- Two of these lie across the underside of a wheeled cabinet of 656 kg, loaded. They pass its weight to castors or levelling feet.
- Datum: middle of the length x = 0, centreline y = 0, seat plane of the castors z = 0, up positive.
- Floor tray above: underside at z = 65; its side flanges leave 1196 mm between them.
- Castors at x = ±495, feet at ±340, anchor bolts at ±220: all M12, each in a weld nut with a 14.8 mm seat. The feet's stems need free height up to the floor tray.
- Cabinet uprights press down at x = ±589, about 1.6 kN each: at y = 10 on the rear channel and y = -51 on the front one.
- Two M4 studs for an earth lead: at (0, 0) and (-26, 9.5).
- At the front, the side walls' lips hang down at x = ±570.5, y = 44 to 64.
- 600 a year.

Standing on its feet is the worst case, because the uprights press 249 mm outside them. That gives 1.6 kN x 249 mm, or about 400 N m. A hat section on its crown gives depth, a flat seat for nuts and a wide joint to the floor, which closes it against twist from the uprights' offset.

It is laser cut and bent from 3 mm S355, with a 70 mm crown, 65 mm of height and 18 mm flanges that weld to the floor tray. At a nut hole the section modulus is about 10,000 mm³, so the stress is about 40 MPa, far below yield.

The hollow leaves the feet's stems free up to the floor. Six 14.8 mm holes lie on the centreline, and two 4 mm holes take the studs. The length of 1194 mm leaves 1 mm at each end. Slits 5 mm wide in one flange clear the side walls' lips. Both channels have them, so one part serves front and rear.

CAD program (CadQuery, mm):

```python
"""Base channel."""

import cadquery as cq

T = 1
BASE_T = 3
WIDTH = 1200
DEPTH = 650
HEIGHT = 1831
HALF = WIDTH / 2
TOP_H = 22
SHELL_TOP = HEIGHT - TOP_H
FRONT_RETURN = 30
LIP = 20
OPENING = HALF - FRONT_RETURN
TIER = 545
LEVELS = [SHELL_TOP - k * TIER for k in (3, 2, 1, 0)]  # floor, two cross rails, head
FLOOR_Z = LEVELS[0]
STUD_M4 = 4
WELD_M12 = 14.8
CHANNEL_W, CHANNEL_Y, CHANNEL_L, CASTOR_X, FOOT_X = 70, (75, DEPTH - 64), 1194, 495, 340
ANCHOR_X = 220
CASTOR_H = 108
P_CLIP_X = -26
P_CLIP_REACH = 9.5


def hat(plane, w, h, foot, t, bend):
    """A top-hat standing on its crown."""
    inner, outer = bend * t, (bend + 1) * t
    return (
        plane.moveTo(0, 0)
        .lineTo(w / 2 - outer, 0)
        .tangentArcPoint((outer, outer))
        .lineTo(w / 2, h - t - inner)
        .tangentArcPoint((inner, inner))
        .lineTo(w / 2 + foot, h - t)
        .lineTo(w / 2 + foot, h)
        .lineTo(w / 2 - t + outer, h)
        .tangentArcPoint((-outer, -outer))
        .lineTo(w / 2 - t, t + inner)
        .tangentArcPoint((-inner, -inner))
        .lineTo(0, t)
        .mirrorY()
    )


base = hat(
    cq.Workplane("YZ", origin=(-CHANNEL_L / 2, 0, 0)),
    CHANNEL_W, FLOOR_Z - T - CASTOR_H, 18, BASE_T, 2,
).extrude(CHANNEL_L)

base = (
    base.copyWorkplane(cq.Workplane("XY", origin=(0, 0, BASE_T)))
    .pushPoints([(s * x, 0) for s in (-1, 1) for x in (CASTOR_X, FOOT_X, ANCHOR_X)])
    .hole(WELD_M12)
    .pushPoints([(0, 0), (P_CLIP_X, P_CLIP_REACH)])  # for the earth lead's ring and its clip
    .hole(STUD_M4)
)

# slits for the sides' lips
slits = (
    cq.Workplane("XY", origin=(0, DEPTH - CHANNEL_Y[1], 0))
    .rarray(2 * OPENING + T, 1, 2, 1)
    .box(5, 2 * LIP + 1, CASTOR_H, centered=(True, True, False))
)

result = base.cut(slits)
```
